A robot vacuum cleaner drags a microfibre cloth under its rear half. This part holds the cloth to the robot's underside.

Datum: the robot's centre on the floor, +y forward, z up.

1. The underside is flat at z = 10.
2. It has four slots, each 6.6 mm along y. One pair runs from x = ±91.9 to ±94.1 at y = -45, the other from ±52.7 to ±54.9 at y = -98.3. Ribs outside them offer a ledge at z = 18.5.
3. Two self-adhesive hook tapes, 16.3 wide and 1.5 thick, hold the cloth: 202 long at y = -45 and 113.5 long at y = -98.3.
4. The cloth is 3 mm thick and must press on the floor.
5. Keep clear of the roller surrounds, 30.4 × 40.2 (long in y) at (±78.2, -91), and of the 6.5 mm screw wells at (±59.5, -113).
6. The cloth drags with 0.5 N and is peeled off by hand; the part stays on.
7. 100,000 a year, wet use.

The cloth's thickness sets the height. With the flat face at z = 4, the tapes end at 2.5 and squeeze the 3 mm cloth by 0.5.

The part is a shallow tray, moulded in ABS, which takes water and springs enough for hooks. It is 6 mm deep with 2 mm walls, and 1.2 mm ribs stiffen the long face. It is 209 mm wide at the front for the long tape. Behind y = -68.5 it narrows to 117, which leaves 2.4 mm in front of the roller surrounds and 4.5 mm beside them. An oval opening, 40 × 24, lies in the middle.

Four hooks, 6 mm wide, enter the slots. Their barbs are square, so peeling the cloth doesn't release them. Each bends 0.7 mm on a 12.5 mm arm, 1.2 mm thick at its root: 1.5 × 1.2 × 0.7 / 12.5² = 0.8 % strain. A window under each barb lets the mould form the catch face without a slide, and the tapes cover the windows.

The model, in build123d:

```python
"""Mop plate."""

from math import copysign
from build123d import *

INNER_WALL = 2
RIB = 1.6
DRAFT, RIB_DRAFT = 1, 0.6
HOOK_W, HOOK_ROOT, HOOK_TIP, BARB, HOOK_LEAD, HOOK_GAP = 6, 1.3, 1, 0.8, 3, 0.1
HOOK_RAMP = BARB - 2 * HOOK_GAP  # how far a releasing barb's 45 degree ramp reaches past its catch
BASE_Z = 10
MOP_W, MOP_NARROW, MOP_FRONT, MOP_STEP, MOP_REAR, MOP_Z, MOP_NOTCH_R = 209, 117, -33.3, -68.5, -108.5, 4, 12  # the hooks press a 3 mm cloth on the floor
OVAL_L, OVAL_W, OVAL_Y = 40, 24, -72
LONG_TAPE_Y = -45
SHORT_TAPE_Y = -98.3
MOP_HOOKS = [Location((s * x, y, 0), (0, 0, 90 - 90 * s)) for x, y in ((94, LONG_TAPE_Y), (54.8, SHORT_TAPE_Y)) for s in (1, -1)]
MOP_CATCH_Z = 18.5


def oblong(length, width, corner=0):
    with BuildSketch() as outline:
        RectangleRounded(length, width, corner) if corner else Rectangle(length, width)
    return outline.sketch


def section(points, plane=Plane.XZ):
    with BuildSketch(plane) as outline:
        with BuildLine():
            Polyline(*points, close=True)
        make_face()
    return outline.sketch


def drafted(outline, z0, z1, angle=RIB_DRAFT):
    """The outline at height z0, drawn to z1 and narrowing on its way."""
    with BuildPart() as body:
        extrude(Pos(0, 0, z0) * outline, z1 - z0, dir=(0, 0, 1))
        if angle:
            sides = [f for f in body.faces() if abs(f.normal_at().Z) < 0.5]
            draft(sides, Plane((0, 0, z0), z_dir=(0, 0, z1 - z0)), angle)
    return body.part


def pad(outline, z0, z1, angle=RIB_DRAFT):
    add(drafted(outline, z0, z1, angle))


def pocket(outline, z0, z1, angle=RIB_DRAFT):
    add(drafted(outline, z0, z1, angle), mode=Mode.SUBTRACT)


def snap_hook(root, catch, lets_go=False, width=HOOK_W, barb=BARB):
    """A spring arm from height root, whose barb points to +x and catches at height catch: square, or with a ramp that lets go."""
    way = copysign(1, catch - root)
    crest = catch + way * HOOK_RAMP * lets_go
    foot, tip = crest - way * barb * lets_go, crest + way * HOOK_LEAD
    with BuildPart() as hook:
        extrude(section([(-HOOK_ROOT - 0.1, root), (0, root), (0, foot), (barb, crest), (barb, crest + way * 0.5), (-0.2, tip), (-HOOK_TIP, tip)]), width, both=True)
        add(drafted(oblong(10, width), root, tip), mode=Mode.INTERSECT)
    return hook.part


def window_outline(width=HOOK_W):
    """The opening through which the mould forms a barb's catch face."""
    return Pos(0.85) * oblong(2.1, width + 0.4)


def mop_outline(inset=0):
    wide, narrow = MOP_W / 2 - inset, MOP_NARROW / 2 - inset
    half = [(narrow, MOP_REAR + inset), (narrow, MOP_STEP + inset), (wide, MOP_STEP + inset), (wide, MOP_FRONT - inset)]
    with BuildSketch() as outline:
        Polygon(*half, *[(-x, y) for x, y in half[::-1]], align=None)
        corners = outline.vertices()
        notches = [v for v in corners if abs(abs(v.X) - narrow) + abs(v.Y - MOP_STEP - inset) < 0.01]
        fillet([v for v in corners if v not in notches], 3 - inset)
        fillet([v for v in outline.vertices() if abs(abs(v.X) - narrow) + abs(v.Y - MOP_STEP - inset) < 0.01], MOP_NOTCH_R + inset)
    return outline.sketch


def oval(grow=0):
    with BuildSketch() as outline:
        with Locations((0, OVAL_Y)):
            Ellipse(OVAL_L / 2 + grow, OVAL_W / 2 + grow)
    return outline.sketch


top = MOP_Z + INNER_WALL
with BuildPart() as plate:
    pad(mop_outline(), BASE_Z, MOP_Z, 3)
    fillet(plate.edges().group_by(Axis.Z)[0], 0.8)
    pocket(mop_outline(INNER_WALL), BASE_Z, top, DRAFT)
    loft([Pos(0, 0, top) * oval(INNER_WALL), Pos(0, 0, BASE_Z) * oval(INNER_WALL - 0.2)])
    for x, y, length in [(s * x, y, length) for s in (1, -1) for x, y, length in ((32, (MOP_FRONT + MOP_REAR) / 2, MOP_FRONT - MOP_REAR - 2), (78, (MOP_FRONT + MOP_STEP) / 2, MOP_FRONT - MOP_STEP - 2))]:
        pad(Pos(x, y) * oblong(RIB - 0.4, length), top, BASE_Z)
    loft([Pos(0, 0, MOP_Z) * oval(), Pos(0, 0, BASE_Z) * oval(-0.4)], mode=Mode.SUBTRACT)
    with Locations(*MOP_HOOKS):
        add(snap_hook(top, MOP_CATCH_Z))
        pocket(window_outline(), MOP_Z, MOP_CATCH_Z)

result = plate.part
```
